For the tail of a small foam airplane we need 3,000 rudders a year. The hinge axis leans back 28 degrees from vertical. Along it, from the rudder's lower end, pinned hinge points sit at 9.6, 34.5 and 75 mm, each with a leg 2 mm thick and 12.5 mm long for this part. The fin ahead is 8.5 mm thick at the hinge, and the trailing edge runs 30.5 mm behind it.

A control horn mounts on the right face at 39 mm. Its base is 10 x 15 mm, and its spike is 2.4 mm thick, 6 mm long and 2.4 mm deep, starting 9 mm behind the hinge. The servo can push on it with 5 N. The tailplane leaves 92 mm of height, measured straight up from the lower end, and the rudder must stay below that while it swings 25 degrees each way.

At 5 N from the servo, the rudder needs a sound seat for the horn and little else, so it is one piece of moulded bead foam, parted in its middle plane.

It tapers from 8.5 mm at the hinge to 3 mm at the trailing edge, which the beads can still fill. The front face falls back by 18 degrees on both sides of the axis. With the same on the fin, 36 degrees are open, against a swing of 25.

Because the axis leans back, swinging lifts the upper rear corner by about 1.5 mm. The rudder stands 90.5 mm high, so a level top edge would reach the 92 mm limit. The edge therefore falls by 6.3 mm toward the rear, which keeps the rear corner well below the limit. The front of the edge sets the rudder's height: there the flanks, 4.1 mm from the middle plane, rise by 0.9 mm at full swing, to 91.4 mm. A rudder 91.5 mm high would break the limit there by 0.4 mm.

Three countersunk holes of 2.1 mm take the hinge legs and are drilled in a jig, to lie in line. Round each, about 2 mm of foam remains at the hole's end, but only 1.5 mm beneath the lowest. A moulded slot takes the horn's spike, and a 1 mm pad stands on the opposite face.

The part in CadQuery (millimetres):

```python
"""Rudder, drawn where it stands in the airplane: x to the left, y aft from the nose, z up from the belly.

The lower end of its hinge axis, from which the brief measures, lies at (0, 648.5, 75.5).
"""

import math
import cadquery as cq

PLAY = 0.1  # glue gap round what is set in foam
LAND = 3  # trailing edges that the beads can fill
RUDDER_HINGES = (84, 106, 142)
FLAT_RUN = 8
FIN = [(66, 553, 643.5, 674, 14.5), (169, 639.5, 698, 728.5, 13.5)]  # height, leading edge, hinge, trailing edge, thickness
RUDDER_T, RUDDER_HORN_Z = 8.5, 110
RUDDER_Z = (75.5, 166)  # at full swing the front of the top edge rises by 0.9
RUDDER_TOP_DROP = 7
HINGE_D = 2
HINGE_LEG = 12.5
HINGE_GAP = 0.4
HINGE_BEVEL = 18
HINGE_HOLE = (HINGE_D + PLAY, HINGE_LEG, 4.6)  # diameter, depth, countersink
HORN_T = 2.4
HORN_SPIKE = (9, 15, 2.4)
PAD = (18, 6, 24, 1)  # width, front, rear, height
RUDDER_TAPER = (RUDDER_T - LAND) / 2 / (FIN[0][3] - FIN[0][2])


def slope(degrees):
    return math.tan(math.radians(degrees))


def on_hinge(z):
    """The point of the hinge's axis at the height z."""
    (z0, _, y0, _, _), (z1, _, y1, _, _) = FIN
    return cq.Vector(0, y0 + (y1 - y0) * (z - z0) / (z1 - z0), z)


def tail_foil(hinge, te):
    """The flat flanks of the symmetric tail section, from just ahead of the hinge."""
    flat, high = hinge - FLAT_RUN, RUDDER_T / 2 + FLAT_RUN * RUDDER_TAPER
    return [(high, flat), (LAND / 2, te), (-LAND / 2, te), (-high, flat)]


def drafted_block(plane, middle, width, length, start, end, draft):
    """A rectangle at start, carried along the plane's normal to end; with draft it shrinks on the way."""
    less = 2 * (end - start) * slope(draft)
    return (
        cq.Workplane(plane)
        .workplane(offset=start)
        .center(*middle)
        .rect(width, length)
        .workplane(offset=end - start)
        .rect(width - less, length - less)
        .loft(ruled=True)
    )


low, high = RUDDER_Z
foot = on_hinge(RUDDER_HORN_Z)
axis = (on_hinge(high) - on_hinge(low)).normalized()
back = cq.Vector(0, axis.z, -axis.y)  # square to the hinge, in the rudder's middle plane

# the horn's face: y runs aft, z out of the right flank
aft = cq.Vector(RUDDER_TAPER, 1, 0)
out = axis.cross(aft)
horn = cq.Plane(origin=foot - cq.Vector(RUDDER_T / 2, 0, 0), xDir=aft.cross(out), normal=out)

(z0, _, hinge0, te0, _), (z1, _, hinge1, te1, _) = FIN
skin = (
    cq.Workplane("XY", origin=(0, 0, z0))
    .polyline(tail_foil(hinge0, te0))
    .close()
    .workplane(offset=z1 - z0)
    .polyline(tail_foil(hinge1, te1))
    .close()
    .loft(ruled=True)
)

# all that lies aft of the moving face of the hinge's two V grooves
lip = HINGE_GAP + 25 * slope(HINGE_BEVEL)
wedge = (
    cq.Workplane(cq.Plane(origin=foot, xDir=back, normal=axis))
    .polyline([(HINGE_GAP, 0), (lip, 25), (70, 25), (70, -25), (lip, -25)])
    .close()
    .extrude(320, both=True)
)

hinge = on_hinge(high).y
outline = (
    cq.Workplane("YZ")
    .polyline([(620, low), (740, low), (hinge + 30, high - RUDDER_TOP_DROP), (hinge + 2, high), (620, high)])
    .close()
    .extrude(10, both=True)
)

# the raised pad opposite the horn
width, y0, y1, pad_height = PAD
pad_face = cq.Plane(
    origin=horn.toWorldCoords((0, 0, -RUDDER_T)),
    xDir=horn.xDir,
    normal=horn.yDir * (2 * RUDDER_TAPER) - horn.zDir,
)
pad = drafted_block(pad_face, (0, -(y0 + y1) / 2), width, y1 - y0, -1, pad_height, 35)

y0, y1, deep = HORN_SPIKE
spike_slot = drafted_block(horn, (0, (y0 + y1) / 2), HORN_T + 2 * PLAY, y1 - y0 + 2 * PLAY, -deep - PLAY, 1, -3)

moulding = skin.intersect(wedge).intersect(outline).union(pad).cut(spike_slot)

# the hinge points' holes, sunk from the hinge's axis
d, deep, wide = HINGE_HOLE
result = (
    moulding.copyWorkplane(cq.Workplane(cq.Plane(origin=foot, xDir=axis, normal=back * -1)))
    .pushPoints([((z - RUDDER_HORN_Z) / axis.z, 0) for z in RUDDER_HINGES])
    .cskHole(d, wide + 2 * HINGE_GAP, 90, depth=deep + HINGE_GAP)
)
```
